In each of 60 laboratory robots a year, one beam joins two side frames and carries the head's horizontal axis. On its front face, from the middle of a 270 mm rail (12 wide, M3 every 25), it meets the frames (M4 at x ±134, y -24 and 63; 3 mm dowels at y -17), a stepper behind (134, 32) with a 22 mm boss and M3 on a 31 mm square, a belt-tightening M5 idler at (-136, 32), M4 bumpers at (-133.2, 11.5) and (123.2, -11.5), a home sensor (M3 at x -114, y -26.5 and -19.5; lead rearward), a cable trough (M3 at x -85 and 5, y 64), and rear boards, 150 x 80 at (25, 20) and 60 x 40 at (-90, 40), screwed 4 inside their corners, the larger also midway. Room is x ±159, y -32 to 89; a jammed head pushes vertically with 60 N, 77 mm ahead.

A jammed head twists this beam more than it bends it, so thickness matters. I take precision-milled 8 mm plate of 6061, 312 x 101 mm, which is flat enough for the rail as bought.

A window of 120 x 34 mm takes out 87 g and leaves strips of 46 and 21 mm. There J = 67 x 8³ / 3 = 11,400 mm⁴. Each half carries 2.3 N m, so the middle turns by 2,310 x 134 / (26,000 x 11,400) = 0.001 rad, or 0.08 mm at the head.

Two dowels at x ±100 seat the rail's lower side and set it straight. The motor's boss centres in a 22.1 mm bore, and the idler's hole is a slot with 3 mm of travel, which tightens the belt. A 7 mm hole leads the sensor's wire to the rear. Every hole goes right through, so one milling set-up makes them all, threads included.

The part in CadQuery (millimetres):

```python
"""X beam."""

import cadquery as cq

CLEARANCE = {2: 2.4, 2.5: 2.9, 3: 3.4, 4: 4.5, 5: 5.5, 6: 6.6}
PIN_PRESS = 2.97
LEAD_IN = 0.5
RECESS_W = 260
FRAME_T = 8
FRAME_X = RECESS_W / 2 + FRAME_T / 2
RAILS = {12: (12, 8, 25, 3, 6, 4.5), 9: (9, 6.5, 20, 3, 6, 3.5), 7: (7, 4.8, 15, 2, 4.2, 2.3)}
BLOCKS = {12: (13, 3, 27, 45.4, 32.4, 20, 20, 3, 3.5), 9: (10, 2, 20, 39.9, 29.9, 16, 15, 3, 3), 7: (8, 1.5, 17, 30.8, 21.8, 13, 12, 2, 2.5),
          "short 7": (8, 1.5, 17, 22.5, 13.5, 8, 12, 2, 2.5)}
MOTORS = {17: (42.3, 40, 31, 3, 4.5, 24), 14: (35, 34, 26, 3, 4, 22), 11: (28.2, 32, 23, 2.5, 3.5, 90)}
MOTOR_BOSS = 22
IDLER_SLOT = 3
FORK_HOLES = [(12.5, -3.5), (12.5, 3.5)]
FORK_ENTRY = 3.5
BUMPER_D = 10
OVERRUN = 0.5
BEAM_T = 8
BEAM_HALF = 156
BEAM_SPAN = (-31, 70)
BEAM_SCREWS = [(s * FRAME_X, y) for s in (-1, 1) for y in (-24, 63)]
BEAM_PINS = [(s * FRAME_X, -17) for s in (-1, 1)]
BEAM_WINDOW = ((25, 32), (120, 34))
X_RAIL_L, X_AT, X_RANGE = 270, -99, (-6, 194)
X_BELT, X_IDLER, X_MOTOR = 32, -136, 134
X_RAIL_PINS = [(-100, -7.5), (100, -7.5)]
X_BUMPERS = [(X_AT + end + s * (BLOCKS[12][3] / 2 + OVERRUN + BUMPER_D / 2), -s * 11.5) for s, end in zip((-1, 1), X_RANGE)]
X_FLAG, X_FORK_WAY, X_FORK_WAY_D = -23, (-125, -23), 7
X_FORK = (X_AT + X_RANGE[0] + FORK_ENTRY, X_FLAG)
TROUGH_SCREWS = [(-85, 64), (5, 64)]
BOARD_INSET = 4
CONTROLLER_AT, CONTROLLER_SIZE = (25, 20), (150, 80)
AMPLIFIER_AT, AMPLIFIER_SIZE = (-90, 40), (60, 40)


def grid(along, across, centre=(0, 0)):
    return [(centre[0] + sx * along / 2, centre[1] + sy * across / 2) for sx in (-1, 1) for sy in (-1, 1)]


def rail_holes(size, length):
    pitch = RAILS[size][2]
    count = (length - 10) // pitch + 1
    return [((k - (count - 1) / 2) * pitch, 0) for k in range(count)]


def fork_holes(fork):
    """The fork faces -x."""
    return [(fork[0] - x, fork[1] - y) for x, y in FORK_HOLES]


def board_holes(size, centre=(0, 0)):
    """One in each corner, and on the long controller two more midway."""
    along, across = (side - 2 * BOARD_INSET for side in size)
    return grid(along, across, centre) + grid(0, across, centre)[:2] * (size == CONTROLLER_SIZE)


underside = cq.Workplane(cq.Plane(origin=(0, 0, -BEAM_T), xDir=(1, 0, 0), normal=(0, 0, -1)))

window = (
    cq.Workplane("XY")
    .moveTo(*BEAM_WINDOW[0])
    .rect(*BEAM_WINDOW[1])
    .extrude(-BEAM_T)
    .edges("|Z")
    .fillet(8)
)

beam = (
    cq.Workplane("XY")
    .moveTo(0, sum(BEAM_SPAN) / 2)
    .rect(2 * BEAM_HALF, BEAM_SPAN[1] - BEAM_SPAN[0])
    .extrude(-BEAM_T)
    .edges("|Z")
    .fillet(3)
    .cut(window)
)

# Seats for rail, bumpers, home fork and motor, and the idler's tensioning slot
beam = (
    beam.pushPoints(rail_holes(12, X_RAIL_L) + fork_holes(X_FORK)).hole(3)
    .pushPoints(X_RAIL_PINS).hole(PIN_PRESS)
    .pushPoints(X_BUMPERS).hole(4)
    .pushPoints(grid(MOTORS[17][2], MOTORS[17][2], (X_MOTOR, X_BELT))).hole(CLEARANCE[3])
    .pushPoints([(X_IDLER, X_BELT)])
    .slot2D(IDLER_SLOT + CLEARANCE[5], CLEARANCE[5])
    .cutBlind(-BEAM_T)
)

beam = (
    beam.pushPoints(BEAM_SCREWS).hole(CLEARANCE[4])
    .pushPoints([X_FORK_WAY]).hole(X_FORK_WAY_D)
    .pushPoints(board_holes(CONTROLLER_SIZE, CONTROLLER_AT) + board_holes(AMPLIFIER_SIZE, AMPLIFIER_AT)).hole(3)
    .pushPoints(TROUGH_SCREWS).hole(3)
)

# Bores with a lead-in chamfer; y is reversed on the underside
beam = (
    beam.copyWorkplane(underside)
    .pushPoints([(X_MOTOR, -X_BELT)])
    .cskHole(MOTOR_BOSS + 0.1, MOTOR_BOSS + 0.1 + 2 * LEAD_IN, 90)
    .pushPoints([(x, -y) for x, y in BEAM_PINS])
    .cskHole(PIN_PRESS, PIN_PRESS + 2 * LEAD_IN, 90)
)

result = beam
```
